- Compares signal air above with delivery air below in a brake relay valve. Depths count from its crown at rest.
- Slides 7 mm down in an 82 mm bore, and in a 16 mm bore that reaches 14 mm above the crown. Seals: O-rings 75 x 3 and 12 x 2.
- Stops on a ring, 75.3 to 81.7 mm across, 21 mm down.
- After 3.8 mm it must land on a rubber face, 48.5 mm down, along a 20 mm circle, then push it on. The inside of that circle is the exhaust; the room over the 16 mm bore's seal must vent into it.
- It passes a 22 mm throat just above the rubber, leaving 177 mm² for air when fully down, the area of a 15 mm bore.
- A 34 mm spring of 2 mm wire stands 44 mm down and needs 25 mm at rest.
- 13 bar above: 6.6 kN on the stop. Damp air, -40 to +80 °C. 100,000 a year.

Glass-filled PBT is chosen because it doesn't swell in damp air, which would use up the play: 0.15 mm a side at the rim, 0.05 mm at the tail. It is injection moulded through the tail's tip to stay round. Rim, tail and both seal grooves are then turned in one chucking, which also takes the split lines off the grooves.

The rim is 14 mm high, so it meets the stop after 7 mm. The crown is only 3 mm thick; twelve 2.4 mm ribs carry the load to the rim without thick sections that would sink. The ribs end 19 mm down in a seat and centring cone for the spring.

The stem is 44.7 mm long, which gives the 3.8 mm gap. Its neck is 16 mm: π (11² - 8²) = 179 mm² in the throat. It flares to a rounded tip whose crest lies on the 20 mm circle. The tail is hollow, with a 3 mm vent through its end. The grooves squeeze the O-rings by about 12 %.

CAD program (FreeCAD, mm):

```python
"""Piston. Turned in one chucking, which takes the mould's split lines off both seal grooves"""

import math
import FreeCAD as App
import Part
from FreeCAD import Vector

DRAFT = 1
RIB_DRAFT = 0.6
BORE_R = 41
ROOF_Z = 43
TAIL_BORE_R = 8
SEAT_Z = -5.5
EXHAUST_GAP = 3.8
PISTON_R, TAIL_R, PISTON_STOCK, PISTON_EDGE = BORE_R - 0.15, TAIL_BORE_R - 0.05, 0.3, 0.4
RIM_H, RIM_IN, CROWN_T, RIB_T, RIBS = 14, 36.2, 3, 2.4, 12
PISTON_GROOVE_R = 38.35
PISTON_GROOVE_W = 4
STEM_R, STEM_BORE_R, NECK_R, NECK_Z = 10.4, 6.2, 8, -24  # the neck lets the air through the throat
TIP_R, TIP_ROUND, TIP_H, TIP_FLARE = 10.3, 0.3, 0.7, 30  # rounded exhaust seat; its crest lies on the 20 mm circle
STEM_L = ROOF_Z - SEAT_Z - EXHAUST_GAP
SPRING_STEP, SPIGOT_R, SPIGOT_H, SPIGOT_ROUND = 19, 13.4, 3, 6
TAIL_H, TAIL_CORE_R, VENT_D = 13.5, 4, 3  # the sealed, vented tail offsets the exhaust seat's area
TAIL_GROOVE_R = 6.25
TAIL_GROOVE_W = 2.5
TAIL_GROOVE_Z = 10.5


def lean(length, angle=DRAFT):
    return length * math.tan(math.radians(angle))


def revolved(corners):
    """Solid of a closed (radius, z) outline; a third number rounds that corner."""
    points = [Vector(corner[0], 0, corner[1]) for corner in corners]
    edges, end = [], points[0]
    for i in range(1, len(points)):
        point = start = leave = points[i]
        arc = None
        if len(corners[i]) == 3:
            radius = corners[i][2]
            back = (points[i - 1] - point).normalize()
            ahead = (points[i + 1] - point).normalize()
            half = back.getAngle(ahead) / 2
            start = point + back * (radius / math.tan(half))
            leave = point + ahead * (radius / math.tan(half))
            middle = point + (back + ahead).normalize() * (radius / math.sin(half) - radius)
            arc = Part.Arc(start, middle, leave).toShape()
        edges.append(Part.LineSegment(end, start).toShape())
        if arc:
            edges.append(arc)
        end = leave
    return Part.Face(Part.Wire(edges)).revolve(Vector(0, 0, 0), Vector(0, 0, 1), 360)


def piston_moulding():
    """Its crown lies on z = 0; rim, groove and tail have stock for turning"""
    r, tail, tip = PISTON_R + PISTON_STOCK, TAIL_R + PISTON_STOCK, TIP_H - STEM_L
    neck = (NECK_R, NECK_Z - 4, 1), (NECK_R, tip + lean(TIP_R - NECK_R, TIP_FLARE), 1)
    lip = (TIP_R, -STEM_L, TIP_ROUND), (TIP_R - 2.5 * TIP_ROUND, -STEM_L, TIP_ROUND)
    groove = [(PISTON_GROOVE_R + PISTON_STOCK, side * (PISTON_GROOVE_W / 2 - PISTON_STOCK) - RIM_H / 2, TIP_ROUND) for side in (1, -1)]
    core = (STEM_BORE_R - lean(STEM_L, RIB_DRAFT), -CROWN_T, 1), (TAIL_CORE_R, CROWN_T, 1), (TAIL_CORE_R - lean(TAIL_H), TAIL_H - CROWN_T, 1)

    # Ribs, with a seat and a centring cone for the spring
    rib_h = SPRING_STEP + SPIGOT_H
    top, bottom = RIB_T / 2, RIB_T / 2 - lean(rib_h, RIB_DRAFT)
    rib_end = Part.makePolygon([
        Vector(-RIM_IN - 1, y, z)
        for y, z in ((-top, -CROWN_T), (top, -CROWN_T), (bottom, -CROWN_T - rib_h), (-bottom, -CROWN_T - rib_h), (-top, -CROWN_T))
    ])
    rib = Part.Face(rib_end).extrude(Vector(RIM_IN - STEM_R + 2, 0, 0))
    outline = [(0, 0), (r, 0), (r, -RIM_H), (RIM_IN - 1, -RIM_H), (SPIGOT_R + 7, -SPRING_STEP), (SPIGOT_R, -SPRING_STEP, SPIGOT_ROUND),
               (STEM_R - 1, -SPRING_STEP - SPIGOT_H), (0, -SPRING_STEP - SPIGOT_H), (0, 0)]
    rib = rib.common(revolved(outline))
    ribs = [rib.rotated(Vector(0, 0, 0), Vector(0, 0, 1), i * 360 / RIBS) for i in range(RIBS)]

    # Hollow tail, crown, grooved rim, and the necked stem that flares into the exhaust seat
    section = [(0, TAIL_H), (tail - lean(TAIL_H, RIB_DRAFT), TAIL_H), (tail, 0), (r, 0), (r, groove[0][1] + 0.1), *groove, (r, groove[1][1] - 0.1), (r, -RIM_H),
               (RIM_IN + lean(RIM_H - CROWN_T), -RIM_H), (RIM_IN, -CROWN_T, 1), (STEM_R + lean(-NECK_Z, RIB_DRAFT), -CROWN_T, 1), (STEM_R, NECK_Z), *neck,
               (TIP_R + lean(TIP_H, 2), tip), *lip, (TIP_R - 1.3, 0.5 - STEM_L), (STEM_BORE_R, 1 - STEM_L), *core, (0, TAIL_H - CROWN_T), (0, TAIL_H)]
    return revolved(section).multiFuse(ribs).removeSplitter()


def seal_groove(outer_r, floor_r, z, width):
    """Outline points of a groove, from its upper edge to its lower one."""
    return [(outer_r, z + width / 2), (floor_r, z + width / 2), (floor_r, z - width / 2), (outer_r, z - width / 2)]


turned = revolved([
    (VENT_D / 2, TAIL_H), (TAIL_R - PISTON_EDGE, TAIL_H), (TAIL_R, TAIL_H - PISTON_EDGE),
    *seal_groove(TAIL_R, TAIL_GROOVE_R, TAIL_GROOVE_Z, TAIL_GROOVE_W),
    (TAIL_R, 0), (PISTON_R - PISTON_EDGE, 0), (PISTON_R, -PISTON_EDGE),
    *seal_groove(PISTON_R, PISTON_GROOVE_R, -RIM_H / 2, PISTON_GROOVE_W),
    (PISTON_R, -STEM_L - 1), (VENT_D / 2, -STEM_L - 1), (VENT_D / 2, TAIL_H),
])

result = piston_moulding().common(turned).removeSplitter()
Part.show(result)
```
